The right wing of a survey drone ends 1,555 mm from the centreline in an open section that this piece closes and fairs to cut tip losses. That section is 185 mm long and 14 per cent thick, with 3 per cent camber, a 2 mm trailing edge and skins 0.75 mm thick; inside it, the first 126 mm behind the leading edge are free, and the aileron lies behind. The span limit leaves 45 mm outboard, the air load is about 10 N at 3 g, the tip is the first thing to hit a van door, and 100 right-hand pieces are needed a year.

The shape is a double curve that tapers, and 100 a year won't pay for a mould, so I print it in nylon powder. PA12 is also tough enough for knocks.

The tip starts on the wing's exact section and turns up to 76 degrees over six sections. It adds only about 45 mm outboard while rising about 54 mm, which keeps the exposed end short. Chord falls from 185 to 74 mm, thickness from 14 to 6 per cent, and the leading edge sweeps back 122 mm, so a blow tends to glance off.

A 6 mm spigot fits inside the wing skins with a 0.1 mm glue gap and stops ahead of the aileron. The body is hollow with walls of about 1.8 mm, and the hollow opens through the spigot so that loose powder can come out. The thin outermost end and roughly the rear third of the chord are solid.

The part in CadQuery (millimetres):

```python
"""Winglet right."""

import math
import cadquery as cq

BOND = 0.1
PLY = 3  # plywood frames, ribs and webs
TIP_X, LEAD, CHORD = 1555, 30, 185
THICK, CAMBER, SKIN = 0.14, 0.03, 0.75
HINGE = ((880, -110), (1554, -100))
TRAILING_EDGE = 2
FLAP_GAP = 0.5
WINGLET = [(TIP_X + BOND, 0, 0, LEAD, CHORD, THICK), (1570, 3, 22, 27, 183, 0.125), (1583, 12, 44, 17, 175, 0.105),
           (1592, 25, 62, 1, 162, 0.085), (1597, 40, 72, -28, 136, 0.07), (1599, 54, 76, -92, 74, 0.06)]
SPIGOT = 6


def solve(f, low, high):
    """The root of f between low and high."""
    rising = f(high) > f(low)
    for _ in range(44):
        middle = (low + high) / 2
        low, high = (low, middle) if (f(middle) > 0) == rising else (middle, high)
    return middle


def outline(plane, points):
    """A spline through the points, closed by a straight line."""
    return cq.Workplane(plane).spline(points, parameters=list(range(len(points)))).close()


def foil(s, lead, chord, thick, camber, inset=0):
    """(y, z) on a NACA four-digit section; s runs from -1 under the trailing edge round the nose to 1 above it."""
    if inset:
        (y0, z0), (y, z), (y1, z1) = (foil(s + d, lead, chord, thick, camber) for d in (-1e-4, 0, 1e-4))
        k = inset / math.hypot(y1 - y0, z1 - z0)
        return y - (z1 - z0) * k, z + (y1 - y0) * k
    f = s * s
    half = 5 * thick * (0.2969 * abs(s) - 0.126 * f - 0.3516 * f ** 2 + 0.2843 * f ** 3 - 0.1036 * f ** 4)
    mean = camber * (f * (0.8 - f) / 0.16 if f < 0.4 else (1 - f) * (f + 0.2) / 0.36)
    return lead - chord * f, chord * mean + math.copysign(chord * half + TRAILING_EDGE / 2 * f, s)


def foil_points(shape, inset=0, aft=None):
    """Points round a section, cut off at the station aft."""
    aft = shape[0] - shape[1] + inset if aft is None else aft
    under, over = (solve(lambda s: foil(s, *shape, inset)[0] - aft, 0, end) for end in (-1.01, 1.01))
    return [foil(k / 16 * (over if k > 0 else -under), *shape, inset) for k in range(-16, 17)]


def hinge_y(x, ahead=0):
    (x0, y0), (x1, y1) = HINGE
    return y0 + ((y1 - y0) * (x - x0) + ahead * math.hypot(x1 - x0, y1 - y0)) / (x1 - x0)


def tip_section(row, camber, shrink=0, reach=0.7):
    x, rise, roll, lead, chord, thick = row
    inner = (lead - 2.5 * shrink, chord - 16 * shrink, (thick * chord - 2 * shrink) / (chord - 16 * shrink), camber * chord / (chord - 16 * shrink))
    points = foil_points(inner, aft=lead - reach * chord if shrink else None)
    angle = math.radians(roll)
    plane = cq.Plane(origin=(x, 0, rise), xDir=(0, 1, 0), normal=(math.cos(angle), 0, math.sin(angle)))
    return outline(plane, points).val()


def tip_room(rows, camber):
    """The hollow of a printed tip, open through its spigot."""
    mouth = tip_section(rows[0], camber, 2.8, 0.62)
    sections = [mouth.moved(cq.Location(cq.Vector(-SPIGOT - 1, 0, 0))), mouth.moved(cq.Location(cq.Vector(1, 0, 0))),
                *(tip_section(row, camber, 1.8) for row in rows[1:])]
    return cq.Solid.makeLoft(sections, True)


spigot_points = foil_points((LEAD, CHORD, THICK, CAMBER), SKIN + BOND, hinge_y(TIP_X, FLAP_GAP + PLY + 0.5))
spigot = outline(cq.Plane.named("YZ", (TIP_X + BOND, 0, 0)), spigot_points).extrude(-SPIGOT)

result = (
    cq.Workplane(obj=cq.Solid.makeLoft([tip_section(row, CAMBER) for row in WINGLET]))
    .union(spigot)
    .cut(cq.Workplane(obj=tip_room(WINGLET[:5], CAMBER)))
)
```
